One half of a twin wheel that rolls inside a rubber track. Datum: the track's middle plane.

- Rolling diameter 140 mm.
- Guide horns on the belt stand 16 mm high and reach 22.5 mm from the datum.
- The fixed bearing hub, 46 mm across, ends at 24 mm. Its bearing's inner ring, bore 15, ends there too and must be clamped.
- Axle 15 mm. Its 24 mm head, or a 23 mm washer with an M8 cap screw, clamps the wheel at 37 mm.
- Load up to 1,500 N on this half.
- Mud and stones. Light weight matters: there are 16 on each machine, 320 a year.

Light and round points to aluminium, 6061-T6, turned from a sawn slug.

The inner face lies at 25 mm, which clears the horns by 2.5 mm and shields the bearing with a 1 mm gap. Only a 21 mm boss reaches on to 24 mm, to press on the inner ring.

The wheel is 30 mm wide, out to 55 mm, with its edges chamfered. Its outer side is dished 18 mm deep in the middle, down to the clamping seat. The washer and screw head end at 49 mm, so stones meet the wheel first.

A ring pocket, 52 to 100 mm across and 17 deep, is milled from the inner face. It saves 0.26 kg a wheel, about 4 kg a machine. It leaves a 20 mm rim, and a web 6 mm thick at its thinnest.

CAD program (build123d, mm):

```python
"""Road wheel."""

from build123d import *

LEAD = 0.5  # lead-in chamfers
ROAD_D = 140
DISC_GAP = 50
DISC_W = 30
DISC_HUB = 21
DISC_DISH = 18
DISC_POCKET, DISC_RIM = (52, 17), 20  # ring pocket in the inner face: least diameter and depth; then the rim left round it
AXLE_D = 15
HUB_L = 48


def outline(points):
    """A face through points (x, y); a third number is the radius of an arc to that point, positive if it turns right."""
    edges = [RadiusArc(a[:2], b[:2], b[2], mode=Mode.PRIVATE).edge() if len(b) > 2 else Edge.make_line(a[:2], b) for a, b in zip(points, [*points[1:], points[0]])]
    return Face(Wire(edges))


def spun(section):
    """Revolves a section (r, z) about z."""
    with BuildPart(mode=Mode.PRIVATE) as piece:
        revolve(Plane.XZ * outline(section), Axis.Z)
    return piece.part


def sleeve(outer, inner, z0, z1):
    return spun([(inner / 2, z0), (outer / 2, z0), (outer / 2, z1), (inner / 2, z1)])


DISC_OUT = DISC_GAP / 2 + DISC_W  # a wheel's outer face, from the track's middle
DISC_SEAT = DISC_OUT - DISC_DISH


def disc_section(d):
    """The inner face runs 1 from the hub's end and shields its bearing."""
    r, inner, bore = d / 2, DISC_GAP / 2, AXLE_D / 2
    return [(bore + LEAD, HUB_L / 2), (DISC_HUB / 2, HUB_L / 2), (DISC_HUB / 2, inner), (r - 3, inner), (r, inner + 3), (r, DISC_OUT - 2), (r - 2, DISC_OUT),
            (r - 10, DISC_OUT), (r - 13, DISC_OUT - 3), (0.5 * r + 2, DISC_OUT - 3), (0.5 * r - 1, DISC_OUT - 7), (19, DISC_OUT - 7), (17, DISC_SEAT), (bore, DISC_SEAT), (bore, HUB_L / 2 + LEAD)]


d = ROAD_D
hollow = True

with BuildPart() as disc:
    add(spun(disc_section(d)))
    if hollow:
        add(sleeve(d - 2 * DISC_RIM, DISC_POCKET[0], DISC_GAP / 2, DISC_GAP / 2 + DISC_POCKET[1]), mode=Mode.SUBTRACT)

result = disc.part
```
